Where a robot's hose bundle enters a tape head, a two-part clamp holds it to a collar. This is the front half. The datum is the middle of the collar's front face, at the clamp's mid-height.
- The collar is 63 mm wide and 32 mm deep, with 9 mm corner radii. It has an M4 threaded insert at the datum. From 13.2 mm below the datum down, a shoulder stands 7.7 mm in front of this face, and the clamp must stay above it.
- From 5 mm above the datum a woven sleeve, 65.4 mm wide, is drawn over it. The sleeve stands 1.2 mm in front of the collar, and its 3 mm hem 1.2 mm more.
- The rear half's face lies 16.4 mm behind the datum. Its two M4 nuts are 40 mm to each side.
- The clamp must grip collar and sleeve as the robot tugs on the bundle, even if both are slightly off size.
- Up to 20 mm is free in front. 100 a year.

The pocket has to follow a rounded collar, a sleeve and its hem, three outlines one above another. Powder-printed PA12 makes that in one piece, without a mould.

The half is a bar with round ends, 106 mm long and 26 mm high. It stands 8 mm in front of the collar and ends 0.8 mm short of the rear half. That gap means the screws always squeeze the collar, and never just pull the halves together. At the sides the pocket is 0.3 mm clear, so the grip is only front to back and a slightly wide collar still goes in.

Round the sleeve the pocket is 0.2 mm tight on each side, and a 3 mm groove catches the hem, so the sleeve can't pull out. Three M4 screws, 40 mm apart, are sunk in counterbores. The middle one holds this half to the collar while the rear half is fitted.

The model, in build123d:

```python
"""Clamp front. X runs along the bar, Y points back and Z up; the brief's datum lies at (-63.5, 28, 81)."""

import math
from build123d import *

def polar(centre, radius, angle):
    return centre[0] + radius * math.cos(math.radians(angle)), centre[1] + radius * math.sin(math.radians(angle))


CLEAR = {2.5: 2.9, 3: 3.4, 4: 4.5, 5: 5.5, 6: 6.6}
COUNTERBORE = {3: (6, 3.4), 4: (7.5, 4.5), 5: (9.5, 5.5), 6: (11, 6.5)}
IN_Y = 44
BOOT_A, BOOT_Y, BOOT_R = (-95, -32), (28, 60), 9
CLAMP_B, CLAMP_Y, CLAMP_PITCH, CLAMP_GAP = (68, 94), (20, 75), 40, 0.8
CLAMP_ROOM = 0.3  # at each side of the collar, which the clamp grips by its front and back
BOOT_MID, CLAMP_MID = sum(BOOT_A) / 2, sum(CLAMP_B) / 2
SLEEVE_B, SLEEVE_SECTION, SLEEVE_Y, HEM = 86, (65.4, 42.8, 10), 48.2, (3, 1.2)


def aimed(origin, way, x_dir=None):
    return Location(Plane(origin, x_dir=x_dir, z_dir=way))


def outline(*corners):
    """A closed outline through (u, v) or (u, v, radius)."""
    with BuildSketch(mode=Mode.PRIVATE) as sketch:
        with BuildLine():
            Polyline(*[c[:2] for c in corners], close=True)
        make_face()
        for corner in corners:
            if len(corner) > 2:
                fillet(sketch.vertices().sort_by_distance((*corner[:2], 0))[0], corner[2])
    face = sketch.sketch.face()
    return face if face.normal_at().Z > 0 else -face


def wrap(wheels, out=0.0, closed=False):
    """Lines and arcs of a band laid round wheels (u, v, radius; clockwise if positive), so far out from them."""
    rim = lambda w, heading: polar(w, w[2] + out, heading + 90)
    pairs = list(zip(wheels, wheels[1:] + wheels[:1] * closed))
    headings = [math.degrees(math.atan2(q[1] - p[1], q[0] - p[0]) - math.asin((p[2] - q[2]) / math.dist(p[:2], q[:2]))) for p, q in pairs]
    edges = []
    for k, ((p, q), heading) in enumerate(zip(pairs, headings)):
        edges.append(Edge.make_line(rim(p, heading), rim(q, heading)))
        if closed or k + 1 < len(pairs):
            onward, hand = headings[(k + 1) % len(pairs)], math.copysign(1, q[2])
            half = hand * (hand * (heading - onward) % 360) / 2
            edges.append(Edge.make_three_point_arc(rim(q, heading), rim(q, heading - half), rim(q, onward)))
    return edges


def link(*wheels):
    """The outline round bosses, clockwise; a negative radius is a hollow."""
    face = Face(Wire(wrap(list(wheels), closed=True)))
    return face if face.normal_at().Z > 0 else -face


def slab(face, start, end, mode=Mode.ADD, plane=Plane.XY):
    """Extrudes an outline from one height to another."""
    extrude(plane.offset(start) * face, amount=end - start, dir=plane.z_dir, mode=mode)


def holes(places, d, depth):
    with Locations(*places):
        Cylinder(d / 2, depth, align=(Align.CENTER, Align.CENTER, Align.MAX), mode=Mode.SUBTRACT)


def counterbored(places, size, depth):
    holes(places, CLEAR[size], depth)
    holes(places, *COUNTERBORE[size])


def rounded(u, v, radius):
    return outline((u[0], v[0], radius), (u[1], v[0], radius), (u[1], v[1], radius), (u[0], v[1], radius))


def sleeve_section(grow):
    width, depth, radius = SLEEVE_SECTION
    return rounded((BOOT_MID - width / 2 - grow, BOOT_MID + width / 2 + grow), (SLEEVE_Y - depth / 2 - grow, SLEEVE_Y + depth / 2 + grow), radius + grow)


CLAMP_SCREWS = [BOOT_MID - CLAMP_PITCH, BOOT_MID + CLAMP_PITCH]


def clamp_half(front, back):
    """A bar from one Y to another, with the pocket for the collar, the sleeve and its hem, and the two outer screws' holes."""
    radius = (CLAMP_B[1] - CLAMP_B[0]) / 2
    slab(link(*[(a, CLAMP_MID, radius) for a in CLAMP_SCREWS]), -back, -front, plane=Plane.XZ)
    slab(rounded((BOOT_A[0] - CLAMP_ROOM, BOOT_A[1] + CLAMP_ROOM), BOOT_Y, BOOT_R), *CLAMP_B, Mode.SUBTRACT)
    slab(sleeve_section(-0.2), SLEEVE_B, CLAMP_B[1], Mode.SUBTRACT)
    slab(sleeve_section(HEM[1]), SLEEVE_B, SLEEVE_B + HEM[0], Mode.SUBTRACT)
    holes([aimed((a, front, CLAMP_MID), (0, -1, 0)) for a in CLAMP_SCREWS], CLEAR[4], back - front)


with BuildPart() as clamp:
    clamp_half(CLAMP_Y[0], IN_Y - CLAMP_GAP / 2)
    counterbored([aimed((a, CLAMP_Y[0], CLAMP_MID), (0, -1, 0)) for a in CLAMP_SCREWS + [BOOT_MID]], 4, 10)

result = clamp.part
```
